Design the shaft that brings belt drive into the strain-wave reducer of a robot's shoulder: 7 N m at most, 4,480 rpm, and a belt pull that can reach 400 N with its pretension. Positions count from the reducer's mounting face, positive toward the output: pulley of 17 mm bore and 18 mm width centred at −31, ball bearings 20 × 42 × 12 starting at −15 and −1, lip seal for 20 mm from 12 to 18, and wave generator of 17 mm bore from 25 to 49. Two set screws at right angles hold the pulley, at −31, and two more the wave generator, at 45.5; the reducer is packed with grease, and the plant builds 1,500 arms a year with one such shaft each.

The belt runs 22 mm outside the middle of the nearer bearing. At 400 N that bends the shaft by 8.8 N m, or 11 MPa on its 20 mm seat, so a solid C45 bar is ample and the fits decide the shape.

It is turned, then ground on the bearing seats (20.01 mm) and the seal land. The land is hardened against the lip and ground to 19.95 mm, so the inner bearing passes over it without scoring it. A collar 22.5 mm across and 2 mm wide fills the gap between the bearings and sets both.

The ends are 16.98 mm for the two 17 mm bores. Each has two flats 0.5 mm deep at right angles, one under each set screw, which stop slip and keep the screws' burrs below the bore. With a single flat the other screw would bite the round, where the bore leaves only 0.02 mm for a burr, and pulley and wave generator could jam when they are drawn off. Cones of 20° ease bearings and seal over the steps.

The part in build123d (millimetres):

```python
"""J2 shaft."""

from math import acos, cos, pi, radians, sin, tan
from typing import NamedTuple
from build123d import *

LOBE_SLANT = 34.5
J2_MOUNT = 74
J2_BELT = 105
STOCK = 2
LEAD_IN = 0.5
X = Vector(1, 0, 0)
Y = Vector(0, 1, 0)
Z = Vector(0, 0, 1)


def polar(r, angle, centre=(0, 0)):
    return centre[0] + r * cos(radians(angle)), centre[1] + r * sin(radians(angle))


def ring(d, count, start=0, centre=(0, 0)):
    return [polar(d / 2, start + 360 * k / count, centre) for k in range(count)]


def side(y):
    """The side view (x, z) at y."""
    return Plane.XZ.offset(-y)


def front(x):
    """The end view (y, z) at x."""
    return Plane.YZ.offset(x)


def level(z):
    """The plan (x, y) at z."""
    return Plane.XY.offset(z)


def on(plane, spots):
    return [plane.from_local_coords(spot) for spot in spots]


def oblong(u0, v0, u1, v1, r=0):
    return [(u0, v0, r), (u1, v0, r), (u1, v1, r), (u0, v1, r)]


def traced(runs):
    """The face inside a chain of corners (one point) and arcs (three points)."""
    with BuildSketch() as sketch:
        with BuildLine():
            for run, following in zip(runs, runs[1:] + runs[:1]):
                if len(run) == 3:
                    ThreePointArc(*run)
                if (Vector(run[-1]) - Vector(following[0])).length > 1e-6:
                    Line(run[-1], following[0])
        make_face()
    return sketch.sketch.face()


def rounded(corners, inset=0):
    """An anticlockwise polygon of (u, v) or (u, v, radius), drawn in by inset."""
    runs = []
    for before, corner, after in zip(corners[-1:] + corners[:-1], corners, corners[1:] + corners[:1]):
        point = Vector(corner[:2])
        back, ahead = (Vector(before[:2]) - point).normalized(), (Vector(after[:2]) - point).normalized()
        half, middle = acos(back.dot(ahead)) / 2, (back + ahead).normalized()
        convex = 1 if ahead.cross(back).Z > 0 else -1
        point += middle * convex * inset / sin(half)
        if len(corner) == 2 or not corner[2]:
            runs.append([point])
            continue
        r = max(corner[2] - convex * inset, 0.5)
        runs.append([point + back * r / tan(half), point + middle * (r / sin(half) - r), point + ahead * r / tan(half)])
    return traced(runs)


def slab(plane, face, start, end):
    with BuildPart() as body:
        extrude(plane(start) * face, amount=abs(end - start), dir=(plane(end).origin - plane(start).origin).normalized())
    return body.part


def turned(profile, at=(0, 0, 0), way=Z):
    """A revolve of (radius, height) or (radius, height, fillet) about an axis."""
    with BuildPart() as body:
        revolve(Plane.XZ * rounded(profile), Axis.Z)
    return Plane(at, z_dir=way).location * body.part


def peg(at, way, r, length, taper=0):
    return turned([(0, 0), (r, 0), (r - taper * length, length), (0, length)], at, way)


PITCH = {3: 0.5, 4: 0.7, 5: 0.8, 6: 1, 8: 1.25, 10: 1, 12: 1.75}  # M10 is a fine thread
TAP_DRILL = {3: 2.5, 4: 3.3, 5: 4.2, 6: 5, 8: 6.8, 10: 9, 12: 10.2}
CLEARANCE = {3: 3.4, 4: 4.5, 5: 5.5, 6: 6.6}
CAP_HEAD = {3: (5.5, 2.5), 4: (7, 3), 5: (8.5, 4), 6: (10, 5), 8: (13, 6)}
WASHER = {4: (4.3, 9, 0.8), 5: (5.3, 10, 1), 6: (6.4, 12, 1.6), 8: (8.4, 23, 4)}  # M8: DIN 6340, hardened
SUNK_HEAD = 2.24
DRILL_POINT = 140


class Drilled(NamedTuple):
    """Holes that open toward way. depth is that of the full diameter."""
    points: list
    way: Vector
    d: float
    depth: float
    tap: int = 0
    thread: float = 0
    sink: float = 0
    flat: bool = False
    ream: bool = False

    def tools(self):
        r, top = self.d / 2, max(self.tap, self.d) / 2
        mouth = [(top, top - self.sink / 2), (self.sink / 2 + 0.5, 0.5)] if self.sink else [(top, 0.5)]
        if self.ream:
            foot = [(r - 0.1, -self.depth - 1), (r - 0.1, -self.depth), (r, -self.depth)]
        else:
            foot = [(r, -self.depth)] + ([(r, -self.thread), (top, -self.thread)] if self.tap else [])
        tip = foot[0][1] - (0 if self.flat else foot[0][0] / tan(radians(DRILL_POINT / 2)))
        tool = turned([(0, tip), *foot, *mouth, (0, 0.5)])
        return [Plane(point, z_dir=self.way).location * tool for point in self.points]


class Bored(NamedTuple):
    """A round seat or spot face, cut from the cored diameter out to d, or round an island. A fit has a lead-in."""
    at: tuple
    way: Vector
    d: float
    depth: float
    cored: float = 0
    island: float = 0
    fit: bool = False

    def tools(self):
        r, hub = self.d / 2, self.island / 2 or max(self.cored / 2 - 20, 0)
        outer = [(r, -LEAD_IN), (r + LEAD_IN, 0)] if self.fit and not self.island else [(r, 0)]
        inner = [(hub - LEAD_IN, 0), (hub, -LEAD_IN)] if self.fit and self.island else [(hub, 0)]
        return [turned([(hub, -self.depth), (r, -self.depth), *outer, *inner], self.at, self.way)]


class Grooved(NamedTuple):
    """A retaining ring's groove in a bore; at is its inner wall."""
    at: tuple
    way: Vector
    d: float
    width: float

    def tools(self):
        return [peg(self.at, self.way, self.d / 2, self.width)]


class Milled(NamedTuple):
    """A pocket or face: all of the outline that stands above the floor plane, toward way."""
    floor: Plane
    way: Vector
    outline: Face
    depth: float
    facing: bool = False

    def tools(self):
        return [Solid.extrude(self.floor * self.outline, self.way * self.depth)]


class Chamfered(NamedTuple):
    """A lead-in on the straight edge between a face toward way and a wall toward out; at is the edge's middle."""
    at: Vector
    way: Vector
    out: Vector
    length: float
    size: float

    def tools(self):
        section = Plane(self.at, x_dir=self.out, z_dir=self.out.cross(self.way))
        return [slab(section.offset, rounded([(0, -self.size), (0, 0), (-self.size, 0)]), -self.length / 2, self.length / 2)]


def threaded(points, way, size, length, through=False):
    thread = length + (2 if through else 1.5) * PITCH[size]
    return Drilled(points, way, TAP_DRILL[size], thread + 2 * PITCH[size], size, thread)


class Screws(NamedTuple):
    """Screws whose heads lie at points, toward way, and clamp grip."""
    points: list
    way: Vector
    size: int
    length: int
    grip: float
    head: str = "Cap"
    washer: bool = False

    @property
    def lift(self):
        return WASHER[self.size][2] if self.washer else 0

    def below(self, depth):
        return [Vector(point) - self.way * depth for point in self.points]

    def clear(self, depth=0, skip=0):
        sink = SUNK_HEAD * self.size if self.head == "Countersunk" and not skip else 0
        return Drilled(self.below(skip), self.way, CLEARANCE[self.size], (depth or self.grip) + 0.5, sink=sink)

    def clear_from_behind(self):
        return Drilled(self.below(self.grip), -self.way, CLEARANCE[self.size], self.grip + STOCK + 0.5)

    def spot(self, depth, d=0):
        return Drilled(self.below(-depth), self.way, d or (WASHER[self.size][1] if self.washer else CAP_HEAD[self.size][0]) + 1, depth, flat=True)

    def tapped(self, through=0):
        return threaded(self.below(self.grip), self.way, self.size, through or self.length - self.grip - self.lift, bool(through))

    def tapped_from_behind(self, wall):
        return threaded(self.below(self.grip + wall), -self.way, self.size, wall, True)

    def moved(self, place):
        return self._replace(points=[(place * Pos(point)).position for point in self.points], way=(place * Pos(self.way)).position - place.position)


def machine(cuts):
    """Faces and pockets, then bores and their grooves, then holes and chamfers."""
    for kind in (Milled, Bored, Grooved, Drilled, Chamfered):
        if tools := [tool for cut in cuts if isinstance(cut, kind) for tool in cut.tools()]:
            add(tools, mode=Mode.SUBTRACT)


PRESS = 0.01
SLIP = 0.02
FLAT = 0.5
SEAL_LAND = 0.05
PITCH_LINE = {5: 0.57, 3: 0.38}
BEARINGS = {"686": (6, 13, 5), "688": (8, 16, 5), "628": (8, 24, 8), "6902": (15, 28, 7), "6004": (20, 42, 12), "6806": (30, 42, 7),
            "6706": (30, 37, 4), "6707": (35, 44, 5), "6811": (55, 72, 9), "6814": (70, 90, 10), "6818": (90, 115, 13)}


class Pulley(NamedTuple):
    teeth: int
    pitch: float
    width: float
    bore: float
    screw: tuple
    flange: float = 0

    @property
    def r(self):
        return round(self.pitch * self.teeth / 2 / pi - PITCH_LINE[self.pitch], 2)

    @property
    def rim(self):
        return round(self.r + 0.6 * self.pitch, 1)


class Reducer(NamedTuple):
    """A strain-wave unit: its flexspline and the outer ring of its crossed roller bearing stand on z = 0."""
    d: float
    ring: float
    width: float
    spline_d: float
    wave_d: float
    wave_width: float
    bore: float
    bolt: int
    outer: list
    inner: list
    hub_d: float = 0
    set_screw: tuple = ()

    def outer_screws(self, length):
        return Screws(on(level(self.ring), self.outer), Z, self.bolt, length, self.ring)

    def inner_screws(self, length, grip, **kind):
        return Screws(on(level(self.width + grip), self.inner), Z, self.bolt, length, grip, **kind)

    @property
    def o_rings(self):
        return self.spline_d + 7, self.wave_d + 4


class Input(NamedTuple):
    """A reducer's input shaft, in the reducer's frame: bearings on seats, retaining ring and seal in one bore that opens at mouth.

    A hollow shaft runs on through the output, in a second seal: outlet is its bore, outside, width and outer face.
    """
    reducer: Reducer
    bearing: str
    seats: tuple
    seal: float
    mouth: float
    belt: float
    pulley: Pulley
    hollow: float = 0
    outlet: tuple = ()
    shoulder: float = 4

    @property
    def groove(self):
        return self.seats[-1] + BEARINGS[self.bearing][2]

    @property
    def inlet(self):
        return *BEARINGS[self.bearing][:2], self.seal

    @property
    def rear(self):
        return self.seats[0] - self.shoulder


COLLAR = 2
WAVE_HUB = 7
SIZE_32 = Reducer(142, 27, 42, 110, 80, 16, 17, 5, ring(132, 12, LOBE_SLANT + 15), ring(100, 16, 11.25), 34, (4, 8))
J2_PULLEY = Pulley(45, 5, 18, 17, (6, 6))
J2_INPUT = Input(SIZE_32, "6004", (-15, -1), 6, 18, J2_MOUNT - J2_BELT, J2_PULLEY)
J4_FAR_SEAT = (37.7, 41.7)


def hub(place, stage, r):
    """The cast boss round an input shaft's bearings."""
    return place * peg((0, 0, stage.rear), Z, r, stage.mouth - stage.rear + STOCK)


def stepped(outside, inside=(), edge=0.4):
    """A turned profile from z, d, z, d, ... z along its outside and its bore, both upward, chamfered at the ends."""
    def run(sizes, inward):
        points = [(d / 2, z) for low, d, high in zip(sizes[::2], sizes[1::2], sizes[2::2]) for z in (low, high)]
        (r0, z0), (r1, z1) = points[0], points[-1]
        start, end = [(r0 + inward * edge, z0), (r0, z0 + edge)], [(r1, z1 - edge), (r1 + inward * edge, z1)]
        return (start if r0 else points[:1]) + points[1:-1] + (end if r1 else points[-1:])

    return run(outside, -1) + run(inside or (outside[0], 0, outside[-1]), 1)[::-1]


def turning(profile, cuts=()):
    with BuildPart() as piece:
        revolve(Plane.XZ * rounded(profile), Axis.Z)
        machine(cuts)
    return piece.part


def flats(d, z0, z1):
    """Two flats at right angles, one under each set screw, which keep the burrs below the bore."""
    outline = rounded(oblong(-16, z0, 16, z1))
    return [Milled(view(d / 2 - FLAT), way, outline, FLAT + 0.1) for view, way in ((front, X), (side, Y))]


def lead_in(profile, z):
    """The profile with a 20 degree cone on its step at z, for a bearing or a seal's lip; a shoulder is left."""
    k = next(k for k, corner in enumerate(profile) if corner[1] == z)
    (below, _), (above, _) = profile[k:k + 2]
    r, rise = max(below, above), round(0.8 * abs(below - above) - 0.2, 1)
    length = round(rise / tan(radians(20)), 1)
    step = [(r, z - length), (r - rise, z), (above, z)] if below > above else [(below, z), (r - rise, z), (r, z + length)]
    return profile[:k] + step + profile[k + 2:]


def input_shaft(stage):
    """Profile and flats: pulley seat, bearing seats and collar, a seal land that the bearing passes freely, wave generator seat, and a hollow shaft's far end."""
    reducer, (d, _, width) = stage.reducer, BEARINGS[stage.bearing]
    low, shoulder, wave, top = stage.belt - stage.pulley.width / 2, stage.belt + stage.pulley.width / 2, reducer.width - 1 - reducer.wave_width, reducer.width + WAVE_HUB
    end, collar = reducer.bore - SLIP, stage.seats[0] + width
    if stage.seats[1:]:
        middle, far = (stage.seats[1], d + PRESS, stage.groove), (top,)
    else:
        middle, far = (collar + COLLAR,), (J4_FAR_SEAT[0], stage.outlet[0] + PRESS, J4_FAR_SEAT[1])
    if stage.outlet:
        far += (stage.outlet[0] - SEAL_LAND, stage.outlet[3] - 0.5)
    profile = stepped((low, end, shoulder, d + PRESS, collar, d + 2.5, *middle, d - SEAL_LAND, wave, end, *far), (low, stage.hollow, far[-1]))
    return lead_in(lead_in(profile, shoulder), wave), [*flats(reducer.bore, low - 6, shoulder - 1), *flats(reducer.bore, reducer.width, top + 6)]


def point(place, *at):
    return [round(v, 4) for v in (place * Pos(*at)).position]


def run(start, length, finish, *ways, **words):
    """ways: a frame, then the points in it where the fitter leads the run."""
    via = [start, length, *[point(ways[0], *at) for at in ways[1:]], finish]
    return {"via": via, **words} if words else via


result = turning(*input_shaft(J2_INPUT))
```
